- In a vacuum regulator, this piece guides the valve stem, clamps the diaphragm's rim and seats the main spring.
- Datum: top face of the valve body, z = 0.
- Below: rubber diaphragm, rim 30 outside and 27 inside, standing 0.4 mm proud until clamped. Its pad rests against this piece when the valve is open.
- Stem: stainless, 4 diameter, slides 1.5 mm.
- Spring: 14 outside, 11.8 inside, pushes down with up to about 17 N.
- Spring plate: its lower face is at z = 17.5 with the valve open. It drops 1.5 mm in use, and up to 2.5 mm more when the spring is set.
- Above: a cap with a flange 32.4 across and a 25 bore. A union nut with a 33.3 bore clamps the stack.
- Room air must reach the diaphragm's upper side.
- Runs dry, without grease, at room temperature.
- Yearly need: 3,000.

A dry stem that must not stick decides the material: acetal slides on stainless without grease. It is injection moulded in a plain two-plate tool.

The base is a disc 32.4 mm across and 2.5 mm thick. It covers the diaphragm's rim and is clamped under the cap's flange. A central tube rises to z = 13.5, so the stem is guided over more than three times its diameter and an off-centre spring can tilt it only slightly. The tube stops there because the spring plate can come down 1.5 + 2.5 = 4 mm from 17.5. The bore is 4.2 mm at the top and 4.5 at the bottom, which is the core's draft.

A low step 11 mm across centres the spring from inside. Two 2 mm holes, 10 mm from the axis, lie outside the spring and inside the cap, and let room air through to the diaphragm.

CAD program (build123d, mm):

```python
"""Stem guide."""

from build123d import *

CUT, UP = Mode.SUBTRACT, (Align.CENTER, Align.CENTER, Align.MIN)
BODY_Z = 30
BODY_H = 49
BODY_TOP = BODY_Z + BODY_H
UNION_FLANGE = 32.4
GUIDE_T = 2.5
VALVE_LIFT, SET_RANGE = 1.5, 2.5                            # to the seat; room for the nut to screw the spring plate down
PLATE_T = 2
VALVE_SPRING = (1.1, 14, 6, 29.5, 17)
PLATE_Z = BODY_TOP + GUIDE_T + VALVE_SPRING[4]


def turned(*points, mode=Mode.ADD):
    """Revolves the outline (radius, height) about Z; a third number rounds that corner."""
    with BuildSketch(Plane.XZ) as outline:
        Polygon(*[p[:2] for p in points], align=None)
        for p in points:
            if len(p) > 2:
                fillet(outline.vertices().sort_by_distance((p[0], p[1], 0))[0], p[2])
    return revolve(outline.sketch, Axis.Z, mode=mode)


with BuildPart() as guide:                              # clamps the diaphragm and seats the spring
    top = PLATE_Z - PLATE_T - VALVE_LIFT - SET_RANGE - BODY_TOP
    turned((2.25, 0), (UNION_FLANGE / 2, 0), (UNION_FLANGE / 2 - 0.05, GUIDE_T), (5.5, GUIDE_T), (5.4, GUIDE_T + 1.5), (4.3, GUIDE_T + 1.5), (4.1, top), (2.1, top))
    with PolarLocations(10, 2):                         # vents
        Cylinder(1, GUIDE_T, align=UP, mode=CUT)

result = guide.part
```
